- Design the lower leg, with boot, of a toy that rides on one wheel and only seems to pedal. 50,000 a year.
- Distances run outward from the toy's middle plane, heights from the table.
- Crank: axle at height 7.5, radius 3. Its pin is 3.2 across and runs from 14.4, the disc's face, to 19.6.
- Thigh: a plate from 18.0 to 20.4, pivoted 6.1 behind the axle and 17.9 above it, 12.2 long. Its knee hole is 4.4 across, with a keyway 2.2 wide that reaches 3.3 from the centre and points upward in use.
- The wheel's edge touches the table at 2.2. The boot may not touch at a lean of 4 degrees, in any crank position.
- A held leg sees 12 N from the crank.
- The knee is joined by hand and must stay joined.

The sole decides the boot. At the bottom of the stroke the ankle is 4.5 above the table and the shin leans forward, so the toe is lowest. With the sole at most 2.9 below the ankle and the toe rising, 1.2 remains. The outer edge is rounded by 1.4, so the sole first touches about 14.2 outside the wheel's edge: atan(1.18/14.2) is 4.7 degrees, or 4.3 with the ankle's play.

Ankle to knee is 13.8. Hip and ankle come 21.9 apart, so anything under 9.7 would lock the knee straight.

The 3.2 thick ABS body runs between crank and thigh with 0.2 either side. A 4.2 knee pin passes the thigh and ends in a lug that points down to the ankle, opposite the keyway, so only a deliberate twist frees it. A window through the shin under the lug lets the mould part straight. The pin and the boot are cored against sink marks.

CAD program (build123d, mm):

```python
"""Right shin with its boot. The origin is the ankle, on the face toward the crank, 14.6 from the toy's middle plane.

x runs forward, y to the knee and z outward.
"""

import math
from build123d import *

DRAFT = 0.7  # degrees
PLAY = 0.2  # running clearance


def polar(radius, angle, start=(0, 0)):
    return start[0] + radius * math.cos(math.radians(angle)), start[1] + radius * math.sin(math.radians(angle))


CASE_X = 13
SHIN_L = 13.8
CRANK_PIN_D = 3.2
CRANK_T = 1.2
PEDAL_X = CASE_X + PLAY
SHIN_X, SHIN_T, THIGH_T = PEDAL_X + CRANK_T + PLAY, 3.2, 2.4
THIGH_X = SHIN_X + SHIN_T + PLAY
KNEE_D = 4.2
LUG_W = 1.8
LUG_R = 3.1


def drafted(sketch, start, end, draft=DRAFT, mode=Mode.ADD):
    """Extrudes a sketch from one height to another, up or down, narrowing as it goes."""
    for face in sketch.faces():
        solid = Solid.extrude(face, (0, 0, abs(end - start)))
        if draft:
            solid = solid.draft(solid.faces().sort_by(Axis.Z)[1:-1], Plane.XY, draft)
        add(Pos(0, 0, start) * (solid if end > start else solid.mirror(Plane.XY)), mode=mode)


def pad(xs, ys, zs, radius=0, draft=DRAFT, mode=Mode.ADD):
    """A block or pocket that has its full size at the first height."""
    with BuildSketch() as plan:
        with Locations((sum(xs) / 2, sum(ys) / 2)):
            size = abs(xs[1] - xs[0]), abs(ys[1] - ys[0])
            RectangleRounded(*size, radius) if radius else Rectangle(*size)
    drafted(plan.sketch, *zs, draft, mode)


def post(at, diameter, zs, draft=DRAFT, mode=Mode.ADD):
    """A round boss or hole that has its full size at the first height."""
    height = abs(zs[1] - zs[0])
    plane = Plane((*at, zs[0]), x_dir=(1, 0, 0), z_dir=(0, 0, zs[1] - zs[0]))
    tip = diameter / 2 - height * math.tan(math.radians(draft))
    add(Solid.make_cone(diameter / 2, tip, height, plane) if draft else Solid.make_cylinder(diameter / 2, height, plane), mode=mode)


def bore(at, diameter, zs, lead=0.25):
    """A straight hole with a lead-in at its mouth."""
    post(at, diameter, zs, 0, Mode.SUBTRACT)
    post(at, diameter + 2 * lead, (zs[0], zs[0] + math.copysign(lead, zs[1] - zs[0])), 45, Mode.SUBTRACT)


def about(middle, width):
    """The two ends of a centred span."""
    return middle - width / 2, middle + width / 2


def closed_curve(points):
    """A smooth outline through points, as a sketch."""
    with BuildSketch() as outline:
        with BuildLine():
            Spline(points, periodic=True)
        make_face()
    return outline.sketch


def lug_window():
    """Plan sizes of the opening under the knee's lug."""
    return about(0, LUG_W), (SHIN_L - LUG_R - 0.1, SHIN_L - KNEE_D / 2 + 0.2)


heel = [(-3.8, -1.8), (-5, 1), (-3.9, 4.6), (-3, 8.4)]
toe = [(4.8, 9), (4.9, 4.7), (6.2, 1.7), (6, -1), (3.7, -2.4), (-0.5, -2.9)]
outline = heel + [polar(4.25, angle, (0.5, SHIN_L)) for angle in range(180, -1, -45)] + toe
lug_z = THIGH_X + THIGH_T + PLAY - SHIN_X
with BuildPart() as link:
    drafted(closed_curve(outline), 0, SHIN_T, 0)
    fillet(link.edges().group_by(Axis.Z)[-1], 1.4)
    with BuildPart(mode=Mode.SUBTRACT):  # the cuff's two grooves run over the face and down both edges
        with Locations([Location((0, y, 0), -8) for y in (4.6, 5.6)]):
            pad((-8, 8), about(0, 0.4), (0, SHIN_T), draft=0)
        with BuildPart(mode=Mode.SUBTRACT) as floor:
            drafted(closed_curve([(0.93 * x + 0.04, y) for x, y in outline]), 0, SHIN_T - 0.25, 0)
            fillet(floor.edges().group_by(Axis.Z)[-1], 1.15)
    for at in ((5.6, 3.2), (5.95, 2.45), (6.25, 1.7)):  # laces
        post(at, 0.6, (0, SHIN_T), 0, Mode.SUBTRACT)
    pad((-1.6, 3.4), (3.4, 9), (0, 1.6), 1.2, mode=Mode.SUBTRACT)  # coring
    post((0, SHIN_L), KNEE_D, (SHIN_T, lug_z + 1.2), 0)
    post((0, SHIN_L), 1.8, (0, lug_z - 0.4), mode=Mode.SUBTRACT)
    pad(*lug_window(), (0, SHIN_T), draft=0, mode=Mode.SUBTRACT)
    pad(about(0, LUG_W - 0.1), (SHIN_L - LUG_R, SHIN_L - 1.2), (lug_z, lug_z + 1.2), 0.4, 0)
    bore((0, 0), CRANK_PIN_D + PLAY, (0, SHIN_T))

result = link.part
```
